Under a robotic mower's blade disc, on the left side only, something must keep toes and fingers out while grass still stands up into the blades. The blades sweep a 200 mm circle at 2,500 rpm, and their screw heads hang 2 mm below them. From the disc's axis, with x to the rear and y to the right, a fixed round shield of 105 mm radius ends 4.5 mm below the blades. It offers three bosses for 2.9 mm screws at (-57.2, -91.6), (57.2, -91.6) and (100.1, -40.5). In front, fins 2.6 mm thick stand fore and aft every 11 mm, one of them at y 0, and end 6.5 mm below the blades. The part travels with the head, meets stones and roots, and stays wet. Yearly need: 20,000.

Only 2 mm lies between the shield's end and the tips of the fins, so the guard is a flat 2 mm sheet. It then ends flush with the fins and leaves 2.5 mm to the blades' screw heads. Steel takes knocks from stones at this thickness, and galvanised sheet needs no later coating.

The outline is the left part of the shield's circle, from y -29.5 outward, at 104.6 mm radius. Three round ears carry 3.3 mm holes for the screws.

Six rows of slots run fore and aft, the way the machine drives, so standing grass slides along them into the blades. They are 4 mm wide, with 7 mm bars between. That keeps toes and fingers out: ISO 13857 asks for 2 mm between a slot of up to 4 mm and the danger, and here the blades run 6.5 mm above the guard's underside and their screw heads 4.5 mm. A 7 mm slot would leave more room for grass, but it needs 20 mm, 15.5 mm more than there is. The slots' tolerance runs downward only, as anything over 4 mm would need 10 mm. How well grass comes up through slots this narrow must still be tried on a lawn. The 11 mm pitch puts each bar in line with a fin, so grass that has passed the fins meets the slots, though each bar stands out 2.2 mm on both sides of its fin and pushes some grass aside. A 7 mm bridge across the middle halves the length of the bars.

Slots and holes are punched first, then the outline is blanked. Tumbling takes off the burrs.

CAD program (FreeCAD, mm):

```python
"""Side guard. Lies on z = 0, which is 6.5 mm below the blades, with the disc's axis at x = y = 0. It travels under the blades on the side that they shift to; its 4 mm slots let the grass up and keep toes and fingers out."""

import math
import FreeCAD as App
import Part
from FreeCAD import Vector

SMALL_CLEAR = 3.3
SHIELD_R = 105
SKID_PITCH = 11
GUARD_T, GUARD_BARS, GUARD_BAR, GUARD_SCREWS = 2, range(3, 9), 7, (108, (238, 302, 338))  # the bars lie behind these fins, counted to the left from the one at y 0


def ring(radius, count, start=0):
    return [(radius * math.cos(a), radius * math.sin(a)) for a in (math.radians(start + 360 * k / count) for k in range(count))]


GUARD_EARS = [p for angle in GUARD_SCREWS[1] for p in ring(GUARD_SCREWS[0], 1, angle)]
GUARD_SLOT = SKID_PITCH - GUARD_BAR  # 4 at most, to keep fingers out
GUARD_SLOTS = [(side * SKID_PITCH / 2, side * math.sqrt((SHIELD_R - 5 - GUARD_SLOT / 2) ** 2 - y * y), y) for k in GUARD_BARS for y in [-(k + 0.5) * SKID_PITCH] for side in (1, -1)]  # the centres of their ends, and y


def guard_plan(grow=0.0):
    """The side guard's outline: the part of the shield's circle on the left, with an ear for each screw."""
    edge = GUARD_BAR / 2 - GUARD_BARS[0] * SKID_PITCH
    disc = Part.makeCylinder(SHIELD_R - 0.4 + grow, GUARD_T)
    left = Part.makeBox(3 * SHIELD_R, 2 * SHIELD_R, GUARD_T, Vector(-1.5 * SHIELD_R, edge + grow - 2 * SHIELD_R, 0))
    ears = []
    for x, y in GUARD_EARS:
        ear = Part.makeCylinder(4.8 + grow, GUARD_T, Vector(x, y, 0))
        # the seam faces the disc's axis, so that it vanishes in the disc
        ear.rotate(Vector(x, y, 0), Vector(0, 0, 1), math.degrees(math.atan2(-y, -x)))
        ears.append(ear)
    return disc.common(left).multiFuse(ears).removeSplitter()


def slot(start, end, y):
    """A slot through the guard, from the centre of one end to that of the other."""
    x1, x2 = min(start, end), max(start, end)
    r = GUARD_SLOT / 2
    a, b = Vector(x1, y - r, 0), Vector(x2, y - r, 0)
    c, d = Vector(x2, y + r, 0), Vector(x1, y + r, 0)
    wire = Part.Wire([
        Part.LineSegment(a, b).toShape(),
        Part.Arc(b, Vector(x2 + r, y, 0), c).toShape(),
        Part.LineSegment(c, d).toShape(),
        Part.Arc(d, Vector(x1 - r, y, 0), a).toShape(),
    ])
    return Part.Face(wire).extrude(Vector(0, 0, GUARD_T))


slots = [slot(start, end, y) for start, end, y in GUARD_SLOTS]
holes = [Part.makeCylinder(SMALL_CLEAR / 2, GUARD_T, Vector(x, y, 0)) for x, y in GUARD_EARS]
guard = guard_plan().cut(slots + holes)

result = guard
Part.show(result)
```
